This piece closes the underside of a folding quadcopter's hull, 109 x 53 mm, at a seam 15.6 mm above the floor (z = 0, x rearward); four 1.7 mm screws hold it at (−38, ±13.5) and (40.3, ±16.4), and six reach the top shell at (−45, ±15.5), (−23, ±10.4) and (42, ±9.5). It guides a battery 26.4 mm wide, underside z 9.0, and holds its barbs (rear faces x 43.4, undersides z 5.3, 12.2 mm across) against 25 N; two arms turn on 4.4 mm stubs, 2.2 mm long, at (30.4, ±21), from z 8.9, each lifting 0.7 N at 75 mm and folding 101° forward, from 77° off the tail, between stops on this part, with 6 mm high leaf springs propped at (16.4, ±14.8), (36.2, ±14.8). A camera's 5.2 mm trunnions lie at x −57, z 15.6 beside a servo 6.2 mm thick, its foot at z 12.5, and a video board sits at x −38.3, z 13 over a 6 mm square downward camera; the battery's contact holder, x −27.2 to −22.5, underside z 18.4, needs a prop from below; 100,000 a year, used dry.

So many seats in one floor call for a moulding, and PC-ABS gives a tough shell at 1.1 mm of wall. Everything is drawn vertically. The trunnion seats are half-rounds at the seam, so the camera drops in from above.

The floor's top is at z 8.8, which leaves the battery 0.2 mm. That floor alone is too thin for a 2.2 mm stub, so pads add 1.5 mm below and the seat becomes 2.6 mm deep. A collar keeps 0.85 mm of wall round each 4.6 mm hole.

The barbs catch behind two hooks, 0.9 mm deep. A slot in the floor lies open above the hooks, so the mould forms their upper faces without a slide. At 25 N each hook bends at about 15 MPa.

Pocketed posts prop the springs, ribs cradle the servo, and bosses carry the video board. Hollow wells bring the four cover screws' heads up near the seam, so 5 mm screws suffice.

The part in CadQuery (millimetres):

```python
"""Belly cover. The floor of the battery tunnel, the video bay and the rear hinges"""

import math
import cadquery as cq

WALL = 1.1
RIB = 1.0
FINE_DRAFT = 0.6
PLAY = 0.2
SNUG = 0.1  # a side, round what is only located
SHELL_SCREW = dict(d=1.7, long=5, head=3.2, high=1.4, pilot=1.3, boss=3.8, clear=1.9, well=3.6)
SMALL_SCREW = dict(d=1.4, long=4, head=2.7, high=1.15, pilot=1.1, boss=3.2, clear=1.6, well=3.0)
BELLY_Z = 7.7
FLOOR_Z = BELLY_Z + WALL
LOW_SEAM = 15.6
SEAM = 28.8
WAIST = [(-11.2, 19.5), (15.8, 18)]
HAUNCH = [(24.3, 26.6), (39.2, 24.3), (47.2, 13.2)]
TAIL_X = HAUNCH[-1][0]
CORNER_R = 0.7
BAY_X, BAY_HALF = -49, 7.1
CHEEK = [(BAY_X, BAY_HALF), (-61.7, BAY_HALF), (-61.7, 21.6), (-52.5, 21.6), (-49.5, WAIST[0][1])]
TUB = CHEEK + WAIST + HAUNCH
TUB_LEAN = (SEAM - LOW_SEAM) * math.tan(math.radians(FINE_DRAFT))
BILGE_HIGH, BILGE_ANGLE = 2.0, 30
TUNNEL_HALF = 13.5
TUNNEL_FRONT = -18
MOUTH_LEAD = (1.0, 0.9, 0.4)  # of the battery tunnel: long, rise of its roof, drop of its floor
FLEX_WAY = (4.2, 13.6, 24.6)  # window in the bay's back wall for the camera's flex: half width, z from, z to
TOP_SCREWS = [(-45, 15.5, 33.9), (-23, 10.4, 35.6), (42, 9.5, 31.3)]  # x, y, level at which well and boss meet
BELLY_SCREWS = [(-38, 13.5), (40.3, 16.4)]
LOWER_KEYS = [(4, 0.4), (5, 0.2), (5, 0.8)]  # side of TUB, share of its length
KEY_HIGH, KEY_DEEP = 1.2, 2.8
BELLY_VENTS = dict(at=(8, 0), size=(12, 1.4), pitch=(4, 1), count=(7, 1))
BAY_VENTS = dict(at=(-44.5, -5), size=(5, 1.2), pitch=(3, 1), count=(2, 1))
REAR_PAD = [(22, 12.6), (22, 22.2), (24.8, 25.1), (38.4, 23), (45.7, 12.8), (45.7, 5.5), (38, 5.5), (38, 12.6)]  # thickens the floor under a rear eye and over a catch of the pack
PAD_HIGH, SEAT_COLLAR = 1.5, 6.3  # the collar keeps a wall round the stub's seat, where the pad's bevel runs past it
REAR_STOP = (2.6, 9, -0.2, 1.6)
ARM_OFFSET = 6
ARM_HALF = 4.1
EYE_R = 5.4
END_PLAY = 0.1
STUB_D = 4.4
FOLD_SPARE = 2
KNEE_ANGLE = 25
KNEE_R = 4
FLARE_ANGLE = 42
FLARE_R = 10
REAR = dict(pivot=(30.4, 21), z=FLOOR_Z + END_PLAY, heading=77, fold=100.9, hand=-1, journal=5.5, stub=2.2, socket=8.4, gap=0.08)
LEAF_THICK, LEAF_HIGH, LEAF_BEND_R, LEAF_ANGLE, LEAF_FLANK = 0.25, 6, 1.15, 45, 0.4
LEAF_SPANS, LEAF_LAP, LEAF_SLOT = (5.8, 14), 1.0, 1.1  # from the nose to each post, beyond it, and the post's pocket
LEAF_LIFT = 0.5
LEAF_NOSE_R = LEAF_BEND_R + LEAF_THICK
LEAF_RISE = (LEAF_BEND_R + LEAF_NOSE_R) * (1 - math.cos(math.radians(LEAF_ANGLE))) + LEAF_FLANK * math.sin(math.radians(LEAF_ANGLE))
LEAF_BACK = EYE_R - LEAF_LIFT + LEAF_RISE + LEAF_THICK  # from the hinge's axis
TILT_AT = (-57, 0, LOW_SEAM)
TRUNNION_D = 5.2
SERVO_SIZE = (6.2, 11.5, 13.4)
SERVO_Y = 8.5
SADDLES = (13, 18)
SERVO_FOOT = LOW_SEAM - SERVO_SIZE[0] / 2
VIDEO_AT = (-38.3, 0, 13.0)
VIDEO_HOLES = [(-6.2, 7), (6.2, -7)]
FLOW_SIDE = 6
FLOW_LENS = 3.4
LATCH_FOOT = 22.5
LATCH_HALF = 4.5
LATCH_Z = 5.3
BARB_X = (39.8, 43.4)
BARB_HALF = 6.1
CATCH_DEEP = 0.9
PACK_PLAY = 0.25
CATCH_LONG, CATCH_THICK, CATCH_ROOT, LATCH_PLAY = 2, 1.3, 2.1, 0.4  # the root is the width beside the slot by which a catch hangs on its pad
PACK_BOARD_AT = (-13.4, 0, 17.4)
PACK_BOARD_SIZE = (14.8, 23.6, 1.0)
PACK_BOARD_TOP = PACK_BOARD_AT[2] + PACK_BOARD_SIZE[2]
HOLDER_X = (-27.2, -22.5)


def tan(degrees):
    return math.tan(math.radians(degrees))


def polar(radius, degrees):
    return radius * math.cos(math.radians(degrees)), radius * math.sin(math.radians(degrees))


def both_sides(spots):
    return [(x, side * y, *rest) for x, y, *rest in spots for side in (1, -1)]


def level(z):
    return cq.Workplane("XY", origin=(0, 0, z))


def placed(corners, at, angle):
    """The corners turned about the origin, then shifted."""
    c, s = polar(1, angle)
    return [(at[0] + x * c - y * s, at[1] + x * s + y * c) for x, y in corners]


def shrunk(corners, by):
    """The corners of a counterclockwise outline, once its sides have moved in."""
    spots = [cq.Vector(x, y) for x, y in corners]
    moved = []
    for a, b, c in zip(spots[-1:] + spots, spots, spots[1:] + spots[:1]):
        u, v = (b - a).normalized(), (c - b).normalized()
        tip = b + cq.Vector(-u.y - v.y, u.x + v.x) * (by / (1 + u.dot(v)))
        moved.append((tip.x, tip.y))
    return moved


def section(corners, z, sunk=0.0, radii=None):
    """The outline at z with its sides moved in. The radii belong to the corners before that move."""
    radii = radii or [0] * len(corners)
    tips = [cq.Vector(x, y, z) for x, y in shrunk(corners, sunk)]
    bends = []
    for a, b, c, r in zip(tips[-1:] + tips, tips, tips[1:] + tips[:1], radii):
        u, v = (b - a).normalized(), (c - b).normalized()
        half_turn = u.cross(v).z / (1 + u.dot(v))
        back = r * abs(half_turn) - sunk * half_turn if r else 0
        bends.append((b - u * back, u, b + v * back))
    edges = []
    for (start, way, end), following, r in zip(bends, bends[1:] + bends[:1], radii):
        if r:
            edges.append(cq.Edge.makeTangentArc(start, way, end))
        edges.append(cq.Edge.makeLine(end, following[0]))
    return cq.Wire.assembleEdges(edges)


def drafted(corners, z0, z1, angle=FINE_DRAFT, radii=None):
    """A prism on the outline from z0 up or down to z1, narrowing by its draft."""
    sunk = abs(z1 - z0) * tan(angle)
    ends = [section(corners, z0, 0, radii), section(corners, z1, sunk, radii)]
    return cq.Workplane(obj=cq.Solid.makeLoft(ends, True))


def pin(at, d, z0, z1):
    """A drafted post or core pin from z0 to its tip at z1, where it is d across."""
    way, root = math.copysign(1, z1 - z0), d / 2 + abs(z1 - z0) * tan(FINE_DRAFT)
    cone = cq.Solid.makeCone(root, d / 2, abs(z1 - z0), cq.Vector(at[0], at[1], z0), cq.Vector(0, 0, way))
    return cq.Workplane(obj=cone)


def patch(x0, x1, y0, y1):
    """The corners of a rectangle."""
    x0, x1 = sorted((x0, x1))
    return [(x0, y0), (x1, y0), (x1, y1), (x0, y1)]


def paired(part):
    """The part and its mirror image on the other side."""
    return part.mirror("XZ", union=True)


def side_profile(corners, half):
    """A prism across the middle, with these corners in x and z."""
    return cq.Workplane("XZ").polyline(corners).close().extrude(half, both=True)


def grille(z, high, at, size, pitch, count):
    return level(z).center(*at).rarray(*pitch, *count).slot2D(*size, 90).extrude(high)


def outline(corners):
    """A symmetric outline through the corners of its right side."""
    return [(x, -y) for x, y in corners] + corners[::-1]


def seam_keys(corners, spots, inset):
    """Ribs square to the wall, which locate the shell on the other side of a seam."""
    keys = []
    for k, share in spots:
        (ax, ay), (bx, by) = corners[k], corners[k + 1]
        at = (ax + (bx - ax) * share, ay + (by - ay) * share)
        rib = patch(-(RIB + 0.1) / 2, (RIB + 0.1) / 2, -KEY_DEEP, -inset)
        keys.append(placed(rib, at, math.degrees(math.atan2(by - ay, bx - ax))))
    return keys


def arm_place(corners):
    """Corners in the frame of the rear arm at -y, brought to its hinge."""
    x, y = REAR["pivot"]
    return placed(corners, (x, -y), -REAR["heading"])


def dog_leg(eye_r, half):
    """Where the root's two flanks leave the eye, and where they meet the shank."""
    heel, toe = polar(eye_r, 90 + KNEE_ANGLE), polar(eye_r, FLARE_ANGLE - 90)
    knee = (heel[0] + (ARM_OFFSET + half - heel[1]) / tan(KNEE_ANGLE), ARM_OFFSET + half)
    flare = (toe[0] + (ARM_OFFSET - half - toe[1]) / tan(FLARE_ANGLE), ARM_OFFSET - half)
    return heel, knee, toe, flare


def rear_notch():
    """All that an arm's root passes over. Open, it bears on the wall's end; folded, the root is free and the motor seat lies against the body."""
    reach, eye_r, turn = 22, EYE_R + REAR["gap"], REAR["fold"] + FOLD_SPARE
    _, knee, _, flare = dog_leg(eye_r, ARM_HALF + REAR["gap"])
    # The open and the folded flank are tangents of the eye, and meet behind it
    first, last = 90 + KNEE_ANGLE, 270 + FLARE_ANGLE - turn
    behind = polar(eye_r / math.cos(math.radians((last - first) / 2)), (first + last) / 2)
    folded = placed([flare, (reach, flare[1])], (0, 0), -turn)
    corners = [behind, *folded, polar(2 * reach, 10 - REAR["fold"] / 2), (reach, knee[1]), knee]
    return drafted(arm_place(corners), LOW_SEAM, FLOOR_Z, 0.7, [eye_r, FLARE_R, 0, 0, 0, KNEE_R])


def rear_stop():
    """A rib along the flank of the open arm."""
    heel = dog_leg(EYE_R + REAR["gap"], ARM_HALF + REAR["gap"])[0]
    return arm_place(placed(patch(*REAR_STOP), heel, KNEE_ANGLE))


def leaf_ends(long, y0, y1):
    """Rectangles that run outward from where the leaves are propped; y0 and y1 count from a leaf's back."""
    x, y = REAR["pivot"][0], REAR["pivot"][1] - LEAF_BACK
    spans = (-LEAF_SPANS[0], LEAF_SPANS[1])
    return [patch(x + REAR["hand"] * span, x + REAR["hand"] * (span + math.copysign(long, span)), y + y0, y + y1) for span in spans]


def mouth_lead(z, rise):
    """The chamfer of the tunnel's roof or floor, which lies at z."""
    start = TAIL_X - TUB_LEAN - MOUTH_LEAD[0] - (0.6 if rise < 0 else 0)
    return side_profile([(start, z), (start + 3 * MOUTH_LEAD[0], z + 3 * rise), (start + 3 * MOUTH_LEAD[0], z)], TUNNEL_HALF - 0.2)


def saddles(foot, bed, end):
    """Two ribs that stand on foot, and grip the servo's case from bed to end."""
    x, half = TILT_AT[0], SERVO_SIZE[0] / 2
    near, far = [drafted(patch(x - half - 0.8, x + half + 1.4, y - 0.6, y + 0.6), foot, end) for y in SADDLES]
    case = drafted(patch(x - half, x + half, SERVO_Y, SERVO_Y + SERVO_SIZE[1]), bed, end, -FINE_DRAFT)
    return near.union(far).cut(case)


def hull(inside=0.0):
    """The belly cover's outer body, or the room that lies so far inside it."""
    floor, bilge = BELLY_Z + inside, BELLY_Z + BILGE_HIGH + 0.3 * inside
    rim = shrunk(outline(TUB), TUB_LEAN + inside)
    radii = [0 if inside else CORNER_R + 0.6] * len(rim)
    bilge_in = (LOW_SEAM - bilge) * tan(FINE_DRAFT)
    floor_in = (LOW_SEAM - floor) * tan(FINE_DRAFT) + (bilge - floor) * tan(BILGE_ANGLE)
    sections = [section(rim, LOW_SEAM, 0, radii), section(rim, bilge, bilge_in, radii), section(rim, floor, floor_in, radii)]
    return cq.Workplane(obj=cq.Solid.makeLoft(sections, True))


def latch_way():
    """A slot in the floor, open at the tail, in which the pack's tongue runs."""
    return drafted(patch(LATCH_FOOT - LATCH_PLAY, TAIL_X + 2, -BARB_HALF - LATCH_PLAY, BARB_HALF + LATCH_PLAY), FLOOR_Z, LATCH_Z + CATCH_DEEP)


def catch_ramp():
    x, top = BARB_X[1] + PACK_PLAY + CATCH_LONG, LATCH_Z + CATCH_DEEP
    return side_profile([(x - CATCH_LONG / 2, top), (x, top - MOUTH_LEAD[2]), (x, top)], BARB_HALF + LATCH_PLAY - 0.05)


cover = hull().cut(hull(WALL))
cover = cover.union(paired(drafted([(x, -y) for x, y in REAR_PAD], BELLY_Z, BELLY_Z - PAD_HIGH, BILGE_ANGLE)))
cover = cover.union(paired(pin(REAR["pivot"], SEAT_COLLAR, BELLY_Z, BELLY_Z - PAD_HIGH)))
cover = cover.union(paired(drafted(rear_stop(), BELLY_Z + 0.5, LOW_SEAM).intersect(hull(WALL / 2))))
cover = cover.cut(paired(rear_notch()))
cover = cover.cut(drafted(patch(TAIL_X - 4, TAIL_X + 4, -TUNNEL_HALF, TUNNEL_HALF), LOW_SEAM, FLOOR_Z))
cover = cover.cut(cq.Workplane("XZ", origin=TILT_AT).circle((TRUNNION_D + PLAY) / 2).extrude(SERVO_Y, both=True))
cover = cover.cut(drafted(patch(BAY_X - 1, BAY_X + WALL + 1, -FLEX_WAY[0], FLEX_WAY[0]), LOW_SEAM, FLEX_WAY[1]))
cover = cover.cut(mouth_lead(FLOOR_Z, -MOUTH_LEAD[2]))

# Two catches for the pack's barbs hang beside the slot
x, top = BARB_X[1] + PACK_PLAY, LATCH_Z + CATCH_DEEP
catch = patch(x, x + CATCH_LONG, LATCH_HALF + LATCH_PLAY, BARB_HALF + LATCH_PLAY + CATCH_ROOT)
cover = cover.union(paired(drafted(catch, BELLY_Z, top - CATCH_THICK)))
cover = cover.cut(latch_way()).cut(catch_ramp())

# Rear hinges: seats, and the posts of the leaves
cover = cover.cut(paired(pin(REAR["pivot"], STUB_D + PLAY, FLOOR_Z, BELLY_Z - PAD_HIGH)))
for post in leaf_ends(LEAF_LAP + SNUG + WALL + 0.1, -WALL - 0.05, LEAF_SLOT + WALL + 0.05):
    cover = cover.union(paired(drafted(post, FLOOR_Z, FLOOR_Z + LEAF_HIGH)))
for spot in both_sides(BELLY_SCREWS):
    cover = cover.union(pin(spot, SHELL_SCREW["well"] + 2 * RIB, FLOOR_Z, LOW_SEAM))
    cover = cover.cut(level(LOW_SEAM).pushPoints([spot]).circle(SHELL_SCREW["clear"] / 2).extrude(-WALL))
for spot in both_sides(BELLY_SCREWS):
    cover = cover.cut(pin(spot, SHELL_SCREW["well"], BELLY_Z - PAD_HIGH, LOW_SEAM - WALL))
for pocket in leaf_ends(LEAF_LAP + SNUG, 0, LEAF_SLOT):
    cover = cover.cut(paired(drafted(pocket, FLOOR_Z, FLOOR_Z + LEAF_HIGH, -FINE_DRAFT)))

# Rails beside the pack, a prop under the contact holder, the servo's saddles, and keys for the lower body
cover = cover.union(paired(drafted(patch(TUNNEL_FRONT, 12.5, TUNNEL_HALF, TUNNEL_HALF + RIB), FLOOR_Z, FLOOR_Z + 2.5)))
x = sum(HOLDER_X) / 2
for web in (patch(x - 0.6, x + 0.6, -4, 4), patch(x - 2, x + 2, -0.6, 0.6)):
    cover = cover.union(drafted(web, FLOOR_Z, PACK_BOARD_TOP - 0.15))
cover = cover.union(saddles(FLOOR_Z, SERVO_FOOT, LOW_SEAM))
for key in seam_keys(TUB, LOWER_KEYS, 1.0):
    cover = cover.union(paired(drafted(key, FLOOR_Z, LOW_SEAM)))
for key in seam_keys(TUB, LOWER_KEYS, TUB_LEAN + WALL + 0.1):
    cover = cover.union(paired(drafted(key, LOW_SEAM, LOW_SEAM + KEY_HIGH, 3)))

# Bosses for the video module, and the pocket of the downward camera
for dx, y in VIDEO_HOLES:
    spot = (VIDEO_AT[0] + dx, y)
    cover = cover.union(pin(spot, SMALL_SCREW["boss"], FLOOR_Z, VIDEO_AT[2]))
    cover = cover.cut(pin(spot, SMALL_SCREW["pilot"], VIDEO_AT[2], FLOOR_Z))
cover = cover.union(
    level(FLOOR_Z)
    .center(*VIDEO_AT[:2])
    .rect(FLOW_SIDE + PLAY + 2 * RIB, FLOW_SIDE + PLAY + 2 * RIB)
    .rect(FLOW_SIDE + PLAY, FLOW_SIDE + PLAY)
    .extrude(1.8)
)

# Lens hole, vents, and the ways to the top shell's screws
foot, through = BELLY_Z - PAD_HIGH, PAD_HIGH + WALL
cover = cover.cut(level(foot).pushPoints([VIDEO_AT[:2]]).circle(FLOW_LENS / 2 + PLAY).extrude(through))
cover = cover.cut(grille(foot, through, **BELLY_VENTS)).cut(grille(foot, through, **BAY_VENTS))
cover = cover.cut(
    level(foot)
    .pushPoints([spot[:2] for spot in both_sides(TOP_SCREWS)])
    .circle(SHELL_SCREW["well"] / 2)
    .extrude(through)
)

result = cover
```
